An air-wound coil needs its turns held at an even pitch. Four of these parts lie along it, a quarter turn apart, and all four must be the same.

- Wire: tinned copper, 1.0 mm, on a mean diameter of 40 mm, pitch 2.54 mm. It crosses each part 21 times.
- The parts are pushed on from outside, after winding, and glued.
- Seen from the middle crossing, live capacitor plates begin 29.8 mm away along the coil; stay short of them.
- Wire temperature about 80 °C in normal use; up to about 1 kV peak from one end of the coil to the other.
- The coil weighs 18 g and hangs by its leads, so the parts carry only its own stiffness.
- 12,000 a year, indoors.

The rib must insulate at radio frequency, stay firm at 80 °C and repeat one pitch 21 times, which is work for a mould. I choose polycarbonate.

It is a bar 56.5 mm long, 4.6 mm wide and 3.2 mm high. That reaches 28.25 mm from the middle crossing and leaves 2.3 mm of material beyond the last notch.

The notches open toward the coil and along the mould's pull. They are 1.82 mm deep, so the wire lies fully inside with its centre 1.3 mm from the rib's inner face, and the glue can surround it. They are 1.15 mm wide: across the rib's width the helix drifts by 2.54 × 4.6/126 = 0.09 mm, so a straight notch takes the slanting wire.

Above the notches 1.4 mm of plastic ties the rib together. Shallow grooves between the turns leave a bead over each wire. The sides have 1° of draft.

The part in CadQuery (millimetres):

```python
"""Coil rib."""

import cadquery as cq

DRAFT = 1
COIL_PITCH = 2.54
WIRE_D = 1
RIB_W = 4.6
RIB_IN = 1.3
RIB_OUT = 1.9
RIB_L = 56.5
NOTCHES = 21
NOTCH_W = 1.15

rib = (
    cq.Workplane("XY")
    .placeSketch(cq.Sketch().rect(RIB_W, RIB_L).vertices().fillet(0.8))
    .extrude(RIB_IN + RIB_OUT, taper=DRAFT)
    .faces(">Z")
    .edges()
    .fillet(0.6)
)

notches = (
    cq.Workplane("YZ")
    .rarray(COIL_PITCH, 1, NOTCHES, 1)
    .slot2D(2 * RIB_IN + WIRE_D + 0.04, NOTCH_W, 90)
    .extrude(RIB_W, both=True)
)

# a bead stands over each turn
beads = (
    cq.Workplane("YZ", origin=(0, 0, RIB_IN + RIB_OUT + 0.2))
    .rarray(COIL_PITCH, 1, NOTCHES - 1, 1)
    .circle(0.6)
    .extrude(RIB_W, both=True)
)

result = rib.cut(notches).cut(beads)
```
